This spool sends oil to and from the upper chamber of a breaker's piston. x is measured from the open end of the valve's seat.
- Sleeve: 20 mm bore from x = 20 (closed floor, rear stop) to 79, then 22 mm to 104, where a flat shoulder is the forward stop.
- 10 mm ports at x = 33 (return), 52 (piston chamber) and 71 (supply, always on).
- Ahead of the shoulder, a 13 mm pilot bore runs to x = 134. Pilot oil enters round x = 132.
- A 1.2 mm supply orifice at x = 123 must be shut with the spool forward and open once it has gone back about 5 mm.
- Travel: 14 mm. Forward, the chamber drains; back, it is supplied.
- Supply must hold the spool forward, and pilot pressure must overcome that.
- It arrives at up to 10 m/s and must be braked before the floor.
- Oil to 170 bar. 800 a year.

No spring is needed if the areas do the work. Supply acts on the step from 20 to 22 mm, 66 mm², and holds the spool forward. Pilot oil acts on the 13 mm stem, 133 mm², and wins two to one.

An 11 mm land just covers the 10 mm chamber port in passing, so supply and return are never joined there. The stem ends at x = 128 when forward, which shuts the orifice until the spool has gone back about 5 mm.

Behind the step a 19.94 mm collar, tapered over its first millimetre, enters the 20 mm bore for the last 4 mm and traps oil as a brake. An 8 mm bore with 5 mm cross holes keeps the rear end and the front shoulder at return pressure. At the 12 mm neck the pilot's 2.3 kN gives about 53 MPa. The spool is 16MnCr5, turned, case-hardened and ground 0.04 mm under its bores.

CAD program (OpenSCAD, mm):

```openscad
/* Valve spool. z runs forward from its rear end, which lies at x = 34 with the spool forward and at x = 20 with it back. */

$fn = 96;

EPS = 0.01;
FIT = 0.04;
LEAD = 1;
BALANCE_W = 1.5;
BALANCE_DEEP = 0.8;
VALVE_DEEP = 104;
SLEEVE_FLOOR = 20;
TANK_X = 33;  // to return

// supply on the step between the lands holds the spool forward; the pilot's larger face throws it back
SPOOL_D = 20;
BIAS_D = 22;
PILOT_D = 13;

SPOOL_TRAVEL = 14;
STEM_D = 14;
SPOOL_LAND = [19, 30];
BIAS_AT = 60;
SPOOL_L = 94;
SPOOL_FACE = VALVE_DEEP - SLEEVE_FLOOR - SPOOL_TRAVEL;

// this collar enters the sleeve's small bore, and the oil trapped at the step brakes the spool
DAMPER_D = 19.94;
DAMPER_L = 5;
DAMPER_TAPER = 0.2;

// the spool is hollow, so return pressure stands at its rear end and at its front shoulder
NECK_D = 12;
NECK_W = 6;
VENT_D = 8;
VENT_CROSS_D = 5;
VENTS = [TANK_X - SLEEVE_FLOOR - SPOOL_TRAVEL / 2, SPOOL_FACE + NECK_W / 2];

DRILL_POINT = 140;

// outlines are lists of [radius, z]
SPOOL_OUT = [
    [STEM_D / 2 - 0.5, 0],
    [STEM_D / 2, 0.5],
    [STEM_D / 2, SPOOL_LAND[0]],
    [(SPOOL_D - FIT) / 2, SPOOL_LAND[0]],
    [(SPOOL_D - FIT) / 2, BIAS_AT],
    [(BIAS_D - FIT) / 2, BIAS_AT],
    [(BIAS_D - FIT) / 2, SPOOL_FACE]
];
SPOOL_STEM = [
    [(PILOT_D - FIT) / 2, SPOOL_FACE],
    [(PILOT_D - FIT) / 2, SPOOL_L - 0.5],
    [(PILOT_D - FIT) / 2 - 0.5, SPOOL_L]
];
DAMPER_AT = BIAS_AT - DAMPER_L;
DAMPER = [
    [DAMPER_D / 2 - DAMPER_TAPER, DAMPER_AT],
    [DAMPER_D / 2, DAMPER_AT + LEAD],
    [DAMPER_D / 2, BIAS_AT]
];

// [root diameter, z, width]
SPOOL_GROOVES = [
    [STEM_D, SPOOL_LAND[1], DAMPER_AT - SPOOL_LAND[1]],
    [NECK_D, SPOOL_FACE, NECK_W],
    [BIAS_D - 2 * BALANCE_DEEP, (BIAS_AT + SPOOL_FACE - BALANCE_W) / 2, BALANCE_W]
];
BORE_DEEP = SPOOL_FACE + NECK_W - 1;
BORE_TIP = BORE_DEEP + VENT_D / 2 / tan(DRILL_POINT / 2);
SPOOL_BORE = [
    [-EPS, -EPS],
    [VENT_D / 2, -EPS],
    [VENT_D / 2, BORE_DEEP],
    [0, BORE_TIP],
    [-EPS, BORE_TIP]
];


module spool_profile() {
    difference() {
        polygon(concat(SPOOL_OUT, SPOOL_STEM, [[0, SPOOL_L], [0, 0]]));

        for (groove = SPOOL_GROOVES)
            translate([groove[0] / 2, groove[1]])
                square([BIAS_D / 2 + 1 - groove[0] / 2, groove[2]]);

        polygon(concat(DAMPER, [[SPOOL_D / 2, BIAS_AT], [SPOOL_D / 2, DAMPER_AT]]));

        polygon(SPOOL_BORE);
    }
}

module vents() {
    for (z = VENTS)
        translate([0, 0, z])
            rotate([0, 90, 0])
                cylinder(d = VENT_CROSS_D, h = 2 * BIAS_D, center = true);
}

difference() {
    rotate_extrude() spool_profile();
    vents();
}
```
